Power, signal and air lines rise through the hollow base drive of a robot. They need a guard against the spinning shaft around them, and the guard also closes the grease room at its lower end. Levels are measured down from the machined deck that carries it.

1. Deck: bore 58 H7, 27 mm long, with three M4 threads on a 72 mm circle.
2. Hollow shaft: bore 62 mm, from 33 to 181 mm down, turning at up to 1,800 rpm.
3. Lip seal 58 × 72 × 8 mm, from 185.5 to 193.5 mm down. It runs on the part at 30 rpm, in grease.
4. Lines inside: one of 20 mm and two of 8 mm. They bend away above and below.
5. On the deck, a motor's flat side stands 45 mm from the axis.
6. 400 a year.

The lip seal settles the material: it needs a smooth, round steel surface, although at 30 rpm the rubbing speed is only 0.09 m/s. I turn the tube from C45 hollow bar and grind the outside to 57.96 mm, which suits both the deck's bore and the seal.

A 52 mm bore leaves a 3 mm wall and room for the three lines side by side. The gap to the spinning shaft is 2 mm all round, so the tube must be held true. The 27 mm deck bore does that, and a flange of 84 × 6 mm with three screw holes fixes it. The flange clears the motor by 3 mm.

The tube ends 192 mm down, past the sealing lip but short of the seal's lower face. A 1 mm outside chamfer lets the lip ride up without being cut. Inside, the edges are broken 1.5 mm below and 2 mm above, where the lines bend.

The part in build123d (millimetres):

```python
"""Cable tube, upright as fitted: z points up, and the deck that carries its flange lies at z = 235."""

import functools
import math
from collections import namedtuple
from build123d import *

CUT = Mode.SUBTRACT
CENTRE = (0, 0)
PITCH = {3: 0.5, 4: 0.7, 5: 0.8, 6: 1, 8: 1.25, 10: 1.5, 12: 1.75, 16: 2, 20: 1.5, 36: 1.5}
CLEARANCE = {3: 3.4, 4: 4.5, 5: 5.5, 6: 6.6, 8: 9, 10: 11, 16: 18}
COUNTERBORE = {4: 8, 5: 10, 6: 12, 8: 15, 10: 18, 16: 34}
CAP_HEAD = {3: (5.5, 2.5), 4: (7, 3), 5: (8.5, 4), 6: (10, 5), 8: (13, 6), 10: (16, 8)}  # ISO 4762: head, key
LEAD_IN = 0.5
SLIP = 0.04
LIMITER = (4.3, 5.5)  # bore and outside of the brass sleeve that carries an M4 screw's force through plastic


def point(axis, at, level):
    return Vector({"x": (level, at[0], at[1]), "y": (at[0], level, at[1]), "z": (at[0], at[1], level)}[axis])


def spot(axis, at, level, way=1):
    """A place whose own z runs along the axis, or against it."""
    return Location(Plane(point(axis, at, level), x_dir=point(axis, (1, 0), 0), z_dir=point(axis, CENTRE, way)))


def polar(radius, angle, about=CENTRE):
    return about[0] + radius * math.cos(math.radians(angle)), about[1] + radius * math.sin(math.radians(angle))


def circle_of(count, diameter, first=0, about=CENTRE):
    return [polar(diameter / 2, first + 360 * k / count, about) for k in range(count)]


def inset(circles, by):
    return [(u, v, r - by) for u, v, r in circles]


def outline(axis, circles, level):
    """The face inside a band laid anticlockwise round circles (u, v, radius); a negative radius is a hollow corner."""
    if len(circles) == 1:
        return Face(Wire.make_circle(circles[0][2], Plane(spot(axis, circles[0], level))))
    pairs = list(zip(circles, circles[1:] + circles[:1]))
    normals = [math.degrees(math.atan2(b[1] - a[1], b[0] - a[0]) - math.acos((a[2] - b[2]) / math.dist(a[:2], b[:2]))) for a, b in pairs]
    edges = []
    for k, (a, b) in enumerate(pairs):
        turn = (normals[k] - normals[k - 1]) % 360 - 360 * (a[2] < 0)
        arc = [point(axis, polar(a[2], normals[k - 1] + turn * f, a), level) for f in (0, 0.5, 1)]
        if a[2]:
            edges.append(Edge.make_three_point_arc(*arc))
        edges.append(Edge.make_line(arc[2], point(axis, polar(b[2], normals[k], b), level)))
    return Face(Wire(edges))


def prism(axis, circles, start, end, draft=0, edge=0, back=0):
    """An outline drawn from start to end, narrowing by the draft, its far edge rounded; back lengthens it at the start."""
    way, slope = math.copysign(1, end - start), math.tan(math.radians(draft))
    with BuildPart() as part:
        foot = outline(axis, inset(circles, -back * slope), start - way * back)
        if draft:
            loft([foot, outline(axis, inset(circles, abs(end - start) * slope), end)], ruled=True)
        else:
            extrude(foot, abs(end - start) + back, dir=point(axis, CENTRE, way))
        if edge:
            fillet(part.edges().group_by(Axis((0, 0, 0), point(axis, CENTRE, way)))[-1], edge)
    return part.part


def rod(axis, diameter, start, end, at=CENTRE):
    return Solid.make_cylinder(diameter / 2, abs(end - start), Plane(spot(axis, at, min(start, end))))


def chamfered(profile):
    """The corners (radius, level) of a profile given as (diameter, level) or (diameter, level, chamfer)."""
    corners, out = [(p[0] / 2, p[1]) for p in profile], []
    for k, (p, here) in enumerate(zip(profile, corners)):
        sides = (corners[k - 1], corners[(k + 1) % len(corners)]) if len(p) > 2 else ()
        out += [tuple(a + (b - a) * p[2] / math.dist(here, side) for a, b in zip(here, side)) for side in sides] or [here]
    return out


def turned(axis, profile, at=CENTRE):
    with BuildPart() as part:
        section = Face(Wire.make_polygon([point(axis, (at[0] + r, at[1]), level) for r, level in chamfered(profile)]))
        revolve(section, Axis(point(axis, at, 0), point(axis, CENTRE, 1)))
    return part.part


def ring(bore, outside, start, end):
    return [(bore, start), (outside, start), (outside, end), (bore, end)]


def tapped(axis, size, mouth, end, at=CENTRE):
    """A thread from mouth to end, with three pitches of tap drill and the drill's point beyond it."""
    way, core = math.copysign(1, end - mouth), size - PITCH[size]
    floor = end + way * 3 * PITCH[size]
    tip = floor + way * core / 2 * math.tan(math.radians(20)) * (core <= 25)
    return turned(axis, [(0, mouth), (size, mouth), (size, end), (core, end), (core, floor), (0, tip)], at)


class Screws(namedtuple("Screws", "axis points face head size length")):
    """A pattern of screws: the thread begins at the level face, the heads bear at the level head."""

    @property
    def way(self):
        return math.copysign(1, self.head - self.face)

    @property
    def end(self):
        return self.head - self.way * (self.length + 2 * PITCH[self.size])

    def about(self, centre):
        return self._replace(points=[(u + centre[0], v + centre[1]) for u, v in self.points])

    def threads(self, through=0):
        if through:
            return [rod(self.axis, self.size, self.face, self.face - self.way * through, p) for p in self.points]
        return [tapped(self.axis, self.size, self.face, self.end, p) for p in self.points]

    def holes(self, sunk=0):
        """Clearance holes, and counterbores that reach sunk above the heads' seats."""
        d, wide, top = CLEARANCE[self.size], COUNTERBORE.get(self.size), self.head + self.way * sunk
        profile = [(0, self.face), (d, self.face), (d, self.head), *([(wide, self.head), (wide, top)] if sunk else []), (0, top)]
        return [turned(self.axis, profile, p) for p in self.points]

    def limiter_holes(self, foot):
        return [rod(self.axis, LIMITER[1] + 0.3, foot, self.head, p) for p in self.points]

    def limiters(self, link, foot):
        return [link * spot(self.axis, p, foot, self.way) * make_washer(*LIMITER, abs(self.head - foot)) for p in self.points]

    def listed(self):
        return [thread(self.size, point(self.axis, p, self.face), point(self.axis, p, self.end)) for p in self.points]

    def fitted(self, link, screw=None):
        return [link * spot(self.axis, p, self.head, self.way) * (screw or make_cap_screw(self.size, self.length)) for p in self.points]


def thread(size, start, end, male=False, pitch=0):
    return {"male": male, "d": size, "pitch": pitch or PITCH[size], "from": list(start), "to": list(end)}


def hexagon(flats, start, end):
    return prism("z", [(*p, 0) for p in circle_of(6, flats / math.cos(math.pi / 6))], start, end)


@functools.cache
def make_cap_screw(size, length):
    head, key = CAP_HEAD[size]
    with BuildPart() as part:
        add(turned("z", [(0, -length), (size, -length, min(0.12 * size, 0.6)), (size, 0), (head, 0), (head, size, size / 10), (0, size)]))
        add(hexagon(key, 0.45 * size, size), mode=CUT)
    return part.part


@functools.cache
def make_washer(bore, outside, thick):
    with BuildPart() as part:
        add(turned("z", ring(bore, outside, 0, thick)))
    return part.part


TUBE_SEAL, TUBE_SEAL_AT = (58, 72, 8), 41.5
DECK = 235
TUBE_OUTSIDE, TUBE_BORE = TUBE_SEAL[0], 52
CABLE_TUBE = [(TUBE_BORE, TUBE_SEAL_AT + 1.5, 1.5), (TUBE_OUTSIDE - SLIP, TUBE_SEAL_AT + 1.5, 1), (TUBE_OUTSIDE - SLIP, DECK), (84, DECK), (84, DECK + 6, LEAD_IN), (TUBE_BORE, DECK + 6, 2)]
CABLE_TUBE_SCREWS = Screws("z", circle_of(3, 72, 90), DECK, DECK + 6, 4, 16)


def through(places):
    return Edge.make_spline(places, parameters=list(range(len(places))))


with BuildPart() as part:
    add(turned("z", CABLE_TUBE))
    add(CABLE_TUBE_SCREWS.holes(), mode=CUT)

result = part.part
```
